A servo rotor carries two rows of eight arc magnets, and each row needs a magnetic core: 100,000 cores a year, preferably all alike.

The shaft's seat is 14.028 to 14.036 mm. The magnets' inner radius is 12 mm, measured from the shaft's axis. They span 39 degrees, are 14 mm long and 0.9 mm thick at their edges, and must sit 45 degrees apart. The rear row is turned 7.5 degrees from the front row, to smooth the torque. Both cores together may be up to 29 mm long.

They run at up to 5,000 rpm, and each passes about 1 N m to the shaft. The magnets are bonded and then wrapped with glass fibre, so nothing may stand above their edges. We want the angles to come from the parts, without a jig.

The magnets turn with the core, so its field is nearly steady and solid iron will do. Pressed and sintered steel gives every locating feature in one stroke; only the bore is sized afterwards.

Each core is 24 mm across and 14.2 long, which leaves the magnets 0.2 mm of end play. Eight ribs, 1.15 mm wide, stand in the 1.26 mm gaps between magnets and set the 45 degree pitch. They are 0.5 mm high, below the magnets' edges.

The skew comes from a peg and a pit on one end face, opposite each other at a radius of 9.5 mm and turned by 3.75 degrees, half the skew. Put two like cores face to face and each peg finds the other's pit only when the rows are 7.5 degrees apart. Peg and pit taper by 10 degrees for pressing. The bore is 14 mm, relieved at both ends so that it starts easily on the shaft.

The part in build123d (millimetres):

```python
"""Rotor core."""

from math import cos, radians, sin, tan
from build123d import *

CAST_FILLET = 1
LEAD_IN = 0.3
POLES = 8
SKEW = 7.5
CORE_D = 24
CORE_BORE = 14
CORE_L = 28.4
CORE_RIB_W, CORE_RIB_H, CORE_LAND = 1.15, 0.5, 0.2
CORE_PEG_R, CORE_PEG_D, CORE_PEG_H, CORE_PEG_DRAFT, CORE_PEG_PLAY = 9.5, 1.9, 1, 10, 0.1
UP = (Align.CENTER, Align.CENTER, Align.MIN)
DOWN = (Align.CENTER, Align.CENTER, Align.MAX)


def polar(r, angle):
    return r * cos(radians(angle)), r * sin(radians(angle))


def lean(height, angle):
    return height * tan(radians(angle))


def section(points, rounded=(), radius=CAST_FILLET):
    """A half section (r, z) to revolve, with the numbered corners rounded."""
    with BuildSketch(Plane.XZ) as half:
        with BuildLine():
            Polyline(*points, close=True)
        make_face()
        if rounded:
            fillet([half.vertices().sort_by_distance(points[k])[0] for k in rounded], radius)
    return half.sketch


def core_outline():
    with BuildSketch() as outline:
        Circle(CORE_D / 2)
        with PolarLocations(CORE_D / 2, POLES, 180 / POLES):
            RectangleRounded(2 * CORE_RIB_H, CORE_RIB_W, CORE_LAND)
    return outline.sketch


bore = CORE_BORE

length, land = CORE_L / 2, CORE_BORE / 2 + CORE_LAND
with BuildPart() as half:
    extrude(core_outline(), amount=length)
    revolve(section([(0, 0), (land + LEAD_IN, 0), (land, LEAD_IN), (bore / 2, LEAD_IN), (bore / 2, length - LEAD_IN), (land, length - LEAD_IN), (land + LEAD_IN, length), (0, length)]),
            Axis.Z, mode=Mode.SUBTRACT)
    peg, pit, depth = CORE_PEG_D / 2, (CORE_PEG_D + CORE_PEG_PLAY) / 2, CORE_PEG_H + 2 * CORE_PEG_PLAY
    with Locations((*polar(CORE_PEG_R, SKEW / 2 + 90), length)):
        Cone(peg, peg - lean(CORE_PEG_H, CORE_PEG_DRAFT), CORE_PEG_H, align=UP)
    with Locations((*polar(CORE_PEG_R, SKEW / 2 - 90), length)):
        Cone(pit - lean(depth, CORE_PEG_DRAFT), pit, depth, align=DOWN, mode=Mode.SUBTRACT)

result = half.part
```
